This part holds a bought video camera between two fixed side plates of a micro racing quadcopter and lets the pilot re-aim it with a hand tool; 5,000 are made a year. The datum is the tilt axis, midway between the plates, whose inner faces are 24 mm apart: on each side M2 screws come in on the axis and 14.8 mm below it, reaching 3.8 mm past the plate, and their tightness holds the tilt. The camera comes from behind, centred 7.4 mm below the axis, with a round nose of 11.5 mm, then a 12.9 mm square shoulder with 1.6 mm corners, then a wider flange, and it must not turn; the nearest part underneath is 19.6 mm below the axis, and a crash landing loads each pair of screws with 10 N and 0.16 N m.

The tilt is held by screw tension and gets reset often, so the threads matter most. That points to metal: a block of 6061-T6, 24 × 18.8 × 4 mm, milled from front and back and anodised.

Four M2 holes are tapped in from the sides. They lie 2 mm from the upper and lower edges and in the middle of the 4 mm thickness, so 1 mm of metal remains round each thread. The threads are 5.6 mm long for 3.8 mm of screw, and run out in small notches in the edges.

An 11.8 mm hole takes the camera's nose. Behind it a 13.2 mm square pocket, 1.5 mm deep, takes the shoulder and stops the picture from turning. Both leave 0.3 mm of play for glue, and the pocket's mouth is chamfered to lead the camera in. The front has a shallow recess, 0.6 mm deep. The lower edge ends 16.8 mm below the axis, and stays about 2.7 mm clear of the part underneath as it swings.

CAD program (OpenSCAD, mm):

```openscad
// Camera frame.

$fn = 96;

THREAD_D = 2;
TAP_DRILL_D = 1.6;
TAP_ROOM = 0.8;
COUNTERSINK_D = 2.4;
FRAME_W = 24;  // the camera frame, between the uprights
TILT_ARM = 14.8;
FRAME_T = 4;
FRAME_MARGIN = 2;
FRAME_THREAD_L = 5.6;  // the tap runs out in the notches
LENS_DROP = TILT_ARM / 2;
FRAME_H = TILT_ARM + 2 * FRAME_MARGIN;
NOTCH_X = 6.4;
NOTCH_W = 2.2;
NOTCH_DEPTH = 2.3;
RECESS_R = 8.6;
RECESS_BAND = 10.4;
RECESS_DEPTH = 0.6;
RECESS_BLEND = 3;
LENS_HOLE_D = 11.8;
POCKET_W = 13.2;
POCKET_DEPTH = 1.5;
POCKET_R = 1.6;
POCKET_LEAD_IN = 0.3;

eps = 0.01;

// What drill, countersink and tap take out for a blind M2 hole, downward from the origin.
module tapped_hole(length) {
    sink = (COUNTERSINK_D - THREAD_D) / 2;
    floor_z = -length - TAP_ROOM;
    rotate_extrude()
        polygon([
            [0, eps],
            [0, floor_z - 0.3 * TAP_DRILL_D],
            [TAP_DRILL_D / 2, floor_z],
            [TAP_DRILL_D / 2, -length],
            [THREAD_D / 2, -length],
            [THREAD_D / 2, -sink],
            [THREAD_D / 2 + sink + eps, eps]
        ]);
}

// A plane across the lens's axis, so far behind the pivot, that faces forward.
module camera_plane(back) {
    translate([0, back, -LENS_DROP])
        rotate([90, 0, 0])
            children();
}

module recess_outline() {
    offset(r = -RECESS_BLEND)
        offset(delta = RECESS_BLEND) {
            circle(RECESS_R);
            square([FRAME_W + 6, RECESS_BAND], center = true);
        }
}

module frame_outline() {
    difference() {
        square([FRAME_W, FRAME_H], center = true);
        for (x = [-NOTCH_X, NOTCH_X], y = [-FRAME_H / 2, FRAME_H / 2])
            translate([x, y])
                hull()
                    for (side = [1, -1])
                        translate([0, side * (NOTCH_DEPTH - NOTCH_W / 2)])
                            circle(d = NOTCH_W);
        circle(d = LENS_HOLE_D);
    }
}

module pocket_corners() {
    at = POCKET_W / 2 - POCKET_R;
    hull()
        for (x = [-at, at], y = [-at, at])
            translate([x, y, -eps])
                children();
}

module pocket() {
    pocket_corners()
        cylinder(r = POCKET_R, h = POCKET_DEPTH + eps);
    pocket_corners()
        cylinder(r1 = POCKET_R + POCKET_LEAD_IN + eps, r2 = POCKET_R, h = POCKET_LEAD_IN + eps);
}

difference() {
    camera_plane(FRAME_T / 2)
        linear_extrude(FRAME_T)
            frame_outline();
    camera_plane(-FRAME_T / 2)
        translate([0, 0, -RECESS_DEPTH])
            linear_extrude(RECESS_DEPTH + eps)
                recess_outline();
    camera_plane(FRAME_T / 2)  // keys the camera against turning
        pocket();
    for (side = [1, -1], z = [0, -TILT_ARM])
        translate([side * FRAME_W / 2, 0, z])
            rotate([0, side * 90, 0])
                tapped_hole(FRAME_THREAD_L);
}
```
